A sheet-steel hood covers the valves on a moving robot carriage. Through its front an operator reads the display of a vacuum switch, and this part closes that opening against dust, oil mist and fingers. The opening is 66 mm wide and 76 mm high with 4 mm corners, and its middle is 50 mm above the underside of the hood's floor, which is 2 mm thick. Inside, the wall is flat from the floor up to a bend at 100 mm. The display stands 5.5 mm behind the wall's inner face. The hood is shaken by hard starts and stops and gets knocked in transport. 300 a year are wanted.

The pane goes on the inside of the wall, so a knock from outside pushes on the steel round the opening first. Glue holds it; screws would need holes, which start cracks in a brittle sheet.

It laps the opening by 8 mm all round, a glue band wide enough to hold against shaking. That makes it 82 x 92 mm, and it lies between 4 and 96 mm above the datum, clear of both the floor and the bend.

Tinted acrylic, 2 mm thick, leaves 3.5 mm in front of the display. It is laser cut, which needs no tool for 300 pieces a year. The 4 mm corners avoid sharp points that would chip in handling.

The model, in build123d:

```python
"""Window. The origin is the middle of the face glued to the wall, 50 mm above the underside of the hood's floor; z points into the hood."""

from build123d import *

X, Y, Z = Vector(1, 0, 0), Vector(0, 1, 0), Vector(0, 0, 1)
WINDOW_W = 66
WINDOW_H = 76
WINDOW_T = 2


def outline(*corners):
    """A face through corners (x, y) or (x, y, radius)."""
    face = Face(Wire.make_polygon([c[:2] for c in corners]))
    for x, y, r in (c for c in corners if len(c) == 3):
        face = face.fillet_2d(r, [face.vertices().sort_by_distance((x, y, 0))[0]])
    return face if face.normal_at().Z > 0 else -face


def oblong(x0, x1, y0, y1, r=0):
    return outline(*[(x, y, r) if r else (x, y) for x, y in ((x0, y0), (x1, y0), (x1, y1), (x0, y1))])


def pad(faces, along, start, end, mode=Mode.ADD):
    """Extrudes sketches from start to end along X (drawn in y, z), Y (in x, z) or Z (in x, y)."""
    plane = Plane.YZ if along == X else Plane.XZ if along == Y else Plane.XY
    faces = faces if isinstance(faces, list) else [faces]
    extrude([f.moved(Pos(along * start) * plane.location) for f in faces], amount=end - start, dir=along, mode=mode)


with BuildPart() as pane:
    pad(oblong(-WINDOW_W / 2 - 8, WINDOW_W / 2 + 8, -WINDOW_H / 2 - 8, WINDOW_H / 2 + 8, 4), Z, 0, WINDOW_T)

result = pane.part
```
